This plate is the floor of the lower port in a shielded module receptacle. Sizes in mm: x rearward from the mouth, z up from the host board.

- Floor surface at z 0.6, so that the module's card meets its connector.
- Shell walls 0.25 thick, 19.15 over their outsides. They stand on the floor as far as x 8.7; from there to x 58.7 their lower edge is at z 0.85.
- Wall catches, 1.6 wide, point up with their tips at z 4.55, at x 31, 41 and 51 on both sides.
- Wall pins with shoulders 2 wide pass down to the board at y ±9.45: x 17.3, 26.5, 35.7, 46.6; on the +y side 2 further back.
- The port ends at x 58.4; the connector's wall is at x 60.2.
- Springs above press the module down with up to 45 N.
- The gap under the floor must be closed toward the connector.
- It snaps on from below, without tools. Need: 200,000 a year.

Holding the floor at its height under 45 N is the main task. The hooks alone can't do it, as they need 0.2 of play to snap. Six feet are therefore lanced from the floor and slope 30° down to the board. If a quarter of the load falls on one foot, 11.25 N at an arm of 0.9 on a 3 × 0.25 section gives 324 MPa.

The plate is half-hard stainless 304, yield 760 MPa, 0.25 thick, made in a progressive die at one thickness throughout.

Low flanges run up outside the walls. Three ears a side, 5.2 high, carry windows of 2.2 × 1.9 that snap over the catches. Slots 2.2 long through the bends pass the pins' shoulders with 0.1 at each end.

At the rear, a lip 18.05 wide slopes to the board and closes the gap toward the connector.

CAD program (FreeCAD, mm):

```python
"""Bottom plate.

The origin lies under the middle of the mouth, on the floor's underside, 0.35 over the host board.
"""

from math import cos, radians, sin, tan
import FreeCAD as App
import Part
from FreeCAD import Vector

PORT_W = 18.65
FLOOR_Z = 0.6
FLAP_TIP = 18.1
STOP_X = FLAP_TIP + 29.9
BAY_END = STOP_X + 10.4
T, BEND_R = 0.25, 0.25
GAP = 0.3
FIT = 0.1
HALF_W = PORT_W / 2 + T
STANDOFF = FLOOR_Z - T  # from the floor's underside down to the board
CATCH_W = 1.6
EYE_W, EYE_L = CATCH_W + 2 * GAP, 1.9  # the window that hooks on a catch
SHOULDER_W = 2
FRONT_PINS = [17.3, 26.5, 35.7, 46.6]
STAGGER = {-1: 0, 1: 2}  # the far row is offset, for cages on both faces of a board
FLANGE_X, FLANGE_H, FLANGE_SLOPE = (9, 56.5), 3.2, 2.4
EARS_X, EAR_W, EAR_H, EAR_HOOK_Z = (31, 41, 51), 3.8, 5.2, 4.4
FEET_X, FOOT_Y, FOOT_W, FOOT_L, FOOT_ANGLE = (12, 27, 42), 6.3, 3, 1.1, 30  # they carry the lower port's floor on the board
SIDES = (-1, 1)


def block(length, width, height, x=0, y=0, z=0):
    """A box that starts at x and z, with its width centred on y."""
    return Part.makeBox(length, width, height, Vector(x, y - width / 2, z))


def trough(length, width, z, radius):
    """A block with its two long bottom edges rounded."""
    body = block(length, width, EAR_H, z=z)
    edges = [
        e for e in body.Edges
        if e.BoundBox.XLength > length / 2 and e.CenterOfMass.z < z + EAR_H / 2
    ]
    return body.makeFillet(radius, edges)


def foot(width):
    """A tab that slopes from the floor down to the board."""
    slope = radians(FOOT_ANGLE)
    length = (STANDOFF + T / 2 * (1 - cos(slope))) / sin(slope)
    setback = (BEND_R + T / 2) * tan(slope / 2)  # from the corner of the middle line to the bend's ends
    outer_r = BEND_R + T
    y = -width / 2

    def bend(radius, angle):
        return Vector(GAP - setback + radius * sin(angle), y, radius * cos(angle) - BEND_R)

    lower = [bend(BEND_R, a) for a in (0, slope / 2, slope)]
    upper = [bend(outer_r, a) for a in (slope, slope / 2, 0)]
    run = Vector(cos(slope), 0, -sin(slope)) * (length - setback)
    start, end = Vector(0, y, 0), Vector(0, y, T)
    edges = [
        Part.LineSegment(start, lower[0]).toShape(),
        Part.Arc(*lower).toShape(),
        Part.LineSegment(lower[2], lower[2] + run).toShape(),
        Part.LineSegment(lower[2] + run, upper[0] + run).toShape(),
        Part.LineSegment(upper[0] + run, upper[0]).toShape(),
        Part.Arc(*upper).toShape(),
        Part.LineSegment(upper[2], end).toShape(),
        Part.LineSegment(end, start).toShape(),
    ]
    return Part.Face(Part.Wire(edges)).extrude(Vector(0, width, 0))


front, rear = FLANGE_X

# A channel, cut to the outline of its flanges and ears
inside = trough(rear, 2 * HALF_W, T, BEND_R)
channel = trough(rear, 2 * (HALF_W + T), 0, T + BEND_R).cut(inside)
ears = []
for x in EARS_X:
    ear = block(EAR_W, 2 * (HALF_W + T), EAR_H, x=x - EAR_W / 2)
    ears.append(ear.makeFillet(2 * GAP, [e for e in ear.Edges if e.BoundBox.YLength > HALF_W]))
eyes = [
    block(EYE_W, 2 * (HALF_W + 2 * T), EYE_L, x=x - EYE_W / 2, z=EAR_HOOK_Z - EYE_L)
    for x in EARS_X
]
profile = [(front, 0), (rear, 0), (rear, FLANGE_H), (front + FLANGE_SLOPE, FLANGE_H), (front, T + BEND_R), (front, 0)]
flanges = Part.Face(Part.makePolygon([Vector(x, -HALF_W - T, z) for x, z in profile]))
outline = flanges.extrude(Vector(0, 2 * (HALF_W + T), 0)).multiFuse(ears).cut(eyes)
plate = channel.common(outline)

# The floor runs on at both ends; the walls stand on its front
plate = plate.multiFuse([
    block(BAY_END - FOOT_L, PORT_W - 2 * GAP, T),
    block(front - 2 * GAP, 2 * HALF_W, T),
]).removeSplitter()

# Lanced feet, and a lip at the rear edge that shuts the gap to the board
feet = [(x, s * FOOT_Y) for x in FEET_X for s in SIDES]
plate = plate.cut([block(FOOT_L + GAP, FOOT_W + 2 * GAP, T, x=x, y=y) for x, y in feet])
tabs = [foot(FOOT_W).translated(Vector(x, y, 0)) for x, y in feet]
tabs.append(foot(PORT_W - 2 * GAP).translated(Vector(BAY_END - FOOT_L, 0, 0)))
plate = plate.multiFuse(tabs).removeSplitter()

# Slots for the body's pins run through the bends
slot_l = SHOULDER_W + 2 * FIT
slot_h = T + BEND_R + GAP
plate = plate.cut([
    block(slot_l, 2 * (T + GAP), 2 * slot_h, x=x + STAGGER[s] - slot_l / 2, y=s * HALF_W, z=-slot_h)
    for x in FRONT_PINS for s in SIDES
])

result = plate.removeSplitter()
Part.show(result)
```
